Each fork of a pallet truck is a steel channel with 5 mm flanges, and a 20 mm shaft across it carries the load wheel's arm. This part reinforces one flange on its inner face, from the fork's heel to that shaft. Measured from the shaft's axis, the heel is 845 mm forward, and the flange is flat up to 40 mm above. Its lower edge is level with the axis, but dips to 19 mm below round the shaft. The arm's hub leaves 8.5 mm beside the flange. At full load the shaft presses on each flange with 11.4 kN, mainly toward the fork's tip. A 4 mm pin must lock the shaft from below, as the channel is closed above it. With four in a truck, 1,200 are needed a year.

On a 5 mm flange alone, the shaft would press with 11,400 / (20 × 5) = 114 MPa. An 8 mm bar beside it makes the seat 13 mm thick and brings this down to 44 MPa. It also leaves 0.5 mm beside the arm's hub.

The bar is laser-cut from S355 and welded into the channel. It runs the whole way from the heel, so it strengthens the fork in bending too. Along most of its length it is 37 mm deep. Its lower edge stays 3 mm inside the flange's edge, which leaves a ledge for the weld.

At the shaft it follows the flange down and forms a boss that reaches 16 mm above and below the axis and 34 mm beyond it toward the tip, the way the shaft pushes. The 20 mm hole is bored after welding, in line with the other flange. A vertical 4 mm hole takes the locking pin.

CAD program (CadQuery, mm):

```python
"""Fork stiffener. Doubles a flange of the fork from the heel on, and ends in the boss of the arm shaft.

The shaft's axis lies at y = 1155, z = 30; +y points to the fork's tip, +z up, and x = 0 is the middle of the bar's thickness."""

import cadquery as cq

BAY_Y = (121, 310)
FORK_Z = (30, 85)
FORK_T = 5
FORK_R = 10
STIFFENER_T = 8
ROCKER_AT = (1155, 30)

low, high, (y, z) = FORK_Z[0] + 3, FORK_Z[1] - FORK_T - FORK_R, ROCKER_AT
part = (
    cq.Workplane("YZ")
    .polyline([(BAY_Y[1], low), (y - 54, low), (y - 15, z - 16), (y + 15, z - 16), (y + 34, z - 6),
               (y + 34, z + 16), (y - 14, z + 16), (y - 70, high), (BAY_Y[1], high)])
    .close()
    .extrude(STIFFENER_T / 2, both=True)
    .edges("|X and (not <Y) and (not >Y)").fillet(20)
    .edges("|X and >Y").fillet(6)
)
part = part.cut(cq.Workplane("YZ").center(y, z).circle(20 / 2).extrude(STIFFENER_T, both=True))
part = part.cut(cq.Workplane("XY").center(0, y).circle(4 / 2).extrude(high))

result = part
```
